This part carries both pivots of a hand-turned desk globe.

- Datum: table level, on the stem's centre line; x points to the lamp, z up.
- Globe: 57 mm across, centre at x = 6.8, z = 61.6. Its axis lies in this part's plane, the top leaning 23.5° away from the lamp.
- Pivot plates: two 3 mm boards, 10 mm wide, square to the axis, mid-planes 37.5 mm from the globe's centre. Each has a 3.1 mm notch whose floor is 8.5 mm behind the axis.
- Collars 5.5 mm across turn on the axis between plates and globe.
- Base: 3 mm thick, with a slot 15.92 x 3.1 mm centred on x = 0.
- A 3 mm cross-board stands at x = 0, slotted from its top down to z = 9.75.
- Load: 10 N down on the globe, of which the lower plate takes 9.2 N along the axis.
- Pressed together by children, no glue; 20,000 a year.

Every piece that it joins is a 3 mm board with a notch or slot, so this is one too: laser-cut plywood, joined by halving.

A half ring from 32.5 to 42.5 mm radius reaches round the globe. Its centre sits 3.7 mm behind the axis. That keeps the tips 0.95 mm clear of the collars, and the globe clears the ring by at least 4.2 mm.

Each tip has a notch 4.8 mm deep, so its floor meets the plate's at 8.5 mm and fixes the pivot. At the lower tip 9.2 × 8.5 = 78 N mm bends the outer prong, 3.2 mm deep at its root, to about 15 MPa. Plywood bears that.

The stem is 22 mm wide, with shoulders on the base and a 16 mm tab that stops 0.3 mm above the table. A slot from below, up to z = 9.75, takes the cross-board. Round ribs in all three notches take up the sheet's tolerance. The tips' corners, and those where the stem meets the ring, have 2 mm radii.

The part in CadQuery (millimetres):

```python
"""Arc, drawn flat: x as in the brief, y up from the table (the brief's z), the sheet's thickness along z from 0 to 3."""

import cadquery as cq

PLY = 3
EASE = 0.1  # slots are this much wider than the sheet
CRUSH, CRUSH_R = 0.07, 1  # round ribs in the slots bite this far into each face
TAB_SHORT = 0.3  # tabs end this far above the base's underside
STEM_X, STEM_W, STEM_TAB = -40.5, 22, 16
BRACE_H = 13.5
HALVING = BRACE_H / 2  # where the slots of arc and brace meet
ARC_IN, ARC_OUT, ARC_TIP_R = 32.5, 42.5, 2
ARC_MID = (ARC_IN + ARC_OUT) / 2
ARC_BACK = 3.7  # from the globe's axis to the arc's tips, which clear the collars by 0.95
NOTCH = 8.5  # from the axis to where the notches of plate and arc meet
GLOBE_X = -33.7
GLOBE_Z = 61.6
LEAN = 23.5


def tab(width):
    """A tab that ends inside the base, with rounded corners that lead it in."""
    return (
        cq.Workplane("XY", origin=(0, TAB_SHORT, 0))
        .box(width, 2 * PLY, PLY, centered=(True, False, False))
        .edges("|Z")
        .fillet(0.5)
    )


def slot(length, ribs=2):
    """A slot for the sheet, along x, with pairs of crush ribs. An open notch is one half of it."""
    crush_ribs = (
        cq.Workplane("XY")
        .rarray(length / ribs, PLY + 2 * (CRUSH_R - CRUSH), ribs, 2)
        .circle(CRUSH_R)
        .extrude(PLY)
    )
    return (
        cq.Workplane("XY")
        .box(length, PLY + EASE, PLY, centered=(True, True, False))
        .cut(crush_ribs)
    )


ring = cq.Location((GLOBE_X - STEM_X, GLOBE_Z, 0), (0, 0, 1), LEAN) * cq.Location((-ARC_BACK, 0, 0))

stem = cq.Workplane("XY", origin=(0, PLY, 0)).box(
    STEM_W, GLOBE_Z - ARC_MID, PLY, centered=(True, False, False)
)
arc = (
    cq.Workplane(cq.Plane(ring))
    .moveTo(0, ARC_OUT)
    .threePointArc((-ARC_OUT, 0), (0, -ARC_OUT))
    .lineTo(0, -ARC_IN)
    .threePointArc((-ARC_IN, 0), (0, ARC_IN))
    .close()
    .extrude(PLY)
    .union(stem)
    .edges("|Z and (not <Y)")  # the arc's tips and the stem's inner corners
    .fillet(ARC_TIP_R)
    .union(tab(STEM_TAB))
    .cut(slot(2 * (PLY + HALVING)).rotate((0, 0, 0), (0, 0, 1), 90))
)

notch = slot(2 * (NOTCH - ARC_BACK), ribs=4).val()
for y in (-ARC_MID, ARC_MID):
    arc = arc.cut(cq.Workplane(obj=notch.moved(ring * cq.Location((0, y, 0)))))

result = arc
```
